This housing is the swing arm of a robot vacuum's drive wheel; it holds the motor and three gear stages, and the robot needs one on each side, 120,000 a year. Measured from the pivot axis and the motor's front face, the motor (24.4 mm across, 30.8 long, nose 6.4, two M3 threads 17 apart) lies inboard on the pivot with its shaft outboard, 2 mm gear pins stand 14.5 and 31.9 mm behind it, and the axle, in a 16 × 5 mm ball bearing, 55.1 mm behind, with the wheel inboard and gears up to 38 mm across reaching 17 mm outboard under a screwed cover. The arm swings 28° in a split bore of 28.8 mm in a wall 21.2 to 23 mm inboard, and outboard on a 6 mm trunnion of the cover; a stop 22 mm above the axle takes 18 N, and the wheel's peak torque is 0.8 N m, among dust and hair.

Everything hangs on true gear centres, so motor, pins and bearing all sit in one injection moulding. ABS shrinks little and is cheap. It runs on its pivot only slowly and through 28°, though wear there needs a test.

The tray is 17 mm deep, with a 2 mm floor and 1.6 mm walls. Round the axle its radius is 22 mm, which leaves about 1.4 mm beside the largest gear and lands on the stop.

A tube round the motor ends in a journal of 28.4 mm, so the motor's own room is the pivot. Its shoulder leaves 0.4 mm to the wall.

The bearing's seat grips over 2.8 mm with 0.08 mm of interference, and only there has it no draft. Pin holes are 1.97 mm for a press fit. The second pin, which carries more, sits 5 mm deep, the first 1.5 mm; the cover holds the first's other end all round, but the second's only across the line of centres. Along that line its slot leaves 0.25 mm each way, so there the 5 mm seat alone keeps the second pin true.

The case is symmetrical about its line of centres, so one mould serves both sides.

The part in CadQuery (millimetres):

```python
"""Gearcase."""

from math import radians, sqrt, tan
import cadquery as cq

DRAFT = 0.6
WALL = 2.0
THIN = 1.8
SMALL_PILOT = 1.75
SMALL_BOSS = 5.0
SIDES = (1, -1)
PINION_TEETH = 12
WHEEL_TEETH = 46
FINE, MEDIUM, COARSE = 0.5, 0.6, 0.8
CENTRES = (PINION_TEETH + WHEEL_TEETH) / 2
PIN_SEAT = 1.97
PIN_FLOOR = 1
ARM_X = 125
FIRST_X = CENTRES * FINE
SECOND_X = FIRST_X + CENTRES * MEDIUM
AXLE_X = SECOND_X + CENTRES * COARSE
CASE_R, CASE_H = (15, 22), 17
CASE_SCREWS = [(-9.5, 0), (39, 16.4), (39, -16.4)]
LAYERS = (2.7, 6.2, 10.7)
JOURNAL_D = 28.4
WELL_X = (102, 149)
MOTOR_D = 24.4
MOTOR_HOLES = 8.5
BEARING = (8, 16, 5)
TIGHT, LAND = 0.08, 2.8  # interference of a press fit, and the length of a moulded one


def case_outline(inset=0):
    """The outline of a band round the motor and the axle, at the rim of the case."""
    r, R = CASE_R[0] - inset, CASE_R[1] - inset
    c = (r - R) / AXLE_X
    s = sqrt(1 - c * c)
    return (
        cq.Workplane("XY", origin=(0, 0, CASE_H))
        .moveTo(r * c, r * s)
        .threePointArc((-r, 0), (r * c, -r * s))
        .lineTo(AXLE_X + R * c, -R * s)
        .threePointArc((AXLE_X + R, 0), (AXLE_X + R * c, R * s))
        .close()
    )


def discs(d, places, start, end, draft=DRAFT):
    """Discs drawn from start to end, narrowing by the draft on their way."""
    return (
        cq.Workplane("XY", origin=(0, 0, start))
        .pushPoints(places)
        .circle(d / 2)
        .extrude(end - start, taper=draft)
    )


def holes(d, places, start, end):
    return discs(d, places, start, end, 0)


def turned(*profile, at=(0, 0)):
    """A profile of (radius, height) revolved about an upright through at."""
    return (
        cq.Workplane("XZ", origin=(at[0], at[1], 0))
        .polyline(profile)
        .close()
        .revolve(360, (0, 0, 0), (0, 1, 0))
    )


def pilot(d, at, mouth, floor, draft=DRAFT):
    """A cored hole for a screw, with a lead-in; d holds halfway down."""
    taper = (mouth - floor - 0.4) / 2 * tan(radians(draft))
    return turned(
        (0, mouth),
        (d / 2 + taper + 0.25, mouth),
        (d / 2 + taper, mouth - 0.4),
        (d / 2 - taper, floor),
        (0, floor),
        at=at,
    )


def bearing_seat(at, mouth, floor, size=BEARING):
    """Only the land that grips has no draft."""
    r = (size[1] - TIGHT) / 2
    return turned(
        (0, mouth),
        (r + 0.35, mouth),
        (r + 0.05, mouth - 0.4),
        (r, floor + LAND),
        (r, floor),
        (0, floor),
        at=at,
    )


axle, pins = [(AXLE_X, 0)], [(FIRST_X, 0), (SECOND_X, 0)]
shoulder, end = WELL_X[0] + THIN + 0.4 - ARM_X, WELL_X[0] - 0.4 - ARM_X

journal = turned(
    (MOTOR_D / 2 + 0.2, 0),
    (CASE_R[0] - 0.2, 0),
    (CASE_R[0] - 0.42, shoulder),
    (JOURNAL_D / 2, shoulder),
    (JOURNAL_D / 2 - 0.03, end),
    (MOTOR_D / 2 + 0.45, end),
)

result = (
    case_outline()
    .extrude(-CASE_H, taper=DRAFT)
    .cut(case_outline(1.6).extrude(WALL - CASE_H, taper=DRAFT))
    .union(journal)
    .union(discs(SMALL_BOSS + 0.2, CASE_SCREWS, WALL, CASE_H))
    .union(discs(19.6, axle, WALL, 0.5 + BEARING[2]))
    .union(discs(19.6, axle, 0, -0.8))
    .union(discs(5, pins[:1], WALL, LAYERS[0] - 0.2))
    .union(discs(5, pins[1:], WALL, LAYERS[1] - 0.2))
    .cut(bearing_seat(axle[0], 0.5 + BEARING[2], 0.5))
    .cut(holes(13.5, axle, -1, 1))
    .cut(holes(PIN_SEAT, pins, PIN_FLOOR, CASE_H))
    .cut(holes(6.6, [(0, 0)], 0, WALL))
    .cut(holes(3.2, [(0, s * MOTOR_HOLES) for s in SIDES], 0, WALL))
)
for place in CASE_SCREWS:
    result = result.cut(pilot(SMALL_PILOT, place, CASE_H, CASE_H - 9))
result = result.cut(discs(2.6, CASE_SCREWS[1:], 0, CASE_H - 10.5, 1))
```
